- Catches a rack that overruns, before it can bottom the shock absorber in an indexing table.
- Screws onto the absorber's body, M25 x 1.5, at the end where the plunger comes out.
- The plunger's head is 18 mm across. At the end of its travel its face is 11 mm in front of the body's end.
- The rack must stop 1 mm earlier.
- The rack's hardened striker is 25 mm across, with a 0.5 mm chamfer.
- Behind the body's end, 15 mm of thread is free before the mounting plate.
- The collar goes in through a 56 mm bore.
- Load: 3.5 kN, seldom.
- Its lowest 13 mm stand in the drive's oil; 300 a year.

The stop's length is its main dimension: a nose 12 mm long in front of the absorber's end meets the striker 1 mm before the plunger bottoms. A shoulder inside the collar seats on the body's end, so this length does not depend on the thread.

The nose has a 20 mm bore, which clears the 18 mm plunger head. The striker lands on the ring between 20 and 24 mm, about 138 mm², so 3.5 kN presses with 25 MPa.

The collar reaches 13 mm back over the body. Of this, 10 mm is thread and 3 mm beside the shoulder is relief, which lets the tap run clear. The outside is 34 mm, with two flats 30 mm apart on the nose for a spanner.

It is turned from quenched and tempered 42CrMo4, which stands the knocks without further hardening.

The model, in FreeCAD:

```python
"""Stop collar. Stops a rack that runs on past the station, 1 mm before the absorber bottoms; it is set with the absorber from outside."""

import FreeCAD as App
import Part
from FreeCAD import Vector

LEAD = 0.5  # lead-in chamfer
ABSORBER_D = 25
COLLAR_D, COLLAR_AF, COLLAR_NOSE, COLLAR_THREAD_L, COLLAR_BORE = 34, 30, 12, 13, 20

COLLAR_RELIEF_D, COLLAR_RELIEF_L, COLLAR_FLAT_L = ABSORBER_D + 0.5, 3, 10
COLLAR_PROFILE = [
    (COLLAR_BORE / 2, -COLLAR_NOSE),
    (COLLAR_D / 2 - LEAD, -COLLAR_NOSE),
    (COLLAR_D / 2, -COLLAR_NOSE + LEAD),
    (COLLAR_D / 2, COLLAR_THREAD_L - LEAD),
    (COLLAR_D / 2 - LEAD, COLLAR_THREAD_L),
    (ABSORBER_D / 2, COLLAR_THREAD_L),
    (ABSORBER_D / 2, COLLAR_RELIEF_L),
    (COLLAR_RELIEF_D / 2, COLLAR_RELIEF_L),
    (COLLAR_RELIEF_D / 2, 0),
    (COLLAR_BORE / 2, 0),
]

points = [Vector(r, 0, z) for r, z in COLLAR_PROFILE]
section = Part.Face(Part.makePolygon(points + points[:1]))
collar = section.revolve(Vector(0, 0, 0), Vector(0, 0, 1), 360)

flats = [
    Part.makeBox(4, COLLAR_D, COLLAR_FLAT_L, Vector(x, -COLLAR_D / 2, -COLLAR_NOSE))
    for x in (-COLLAR_AF / 2 - 4, COLLAR_AF / 2)
]
collar = collar.cut(flats)

result = collar.removeSplitter()
Part.show(result)
```
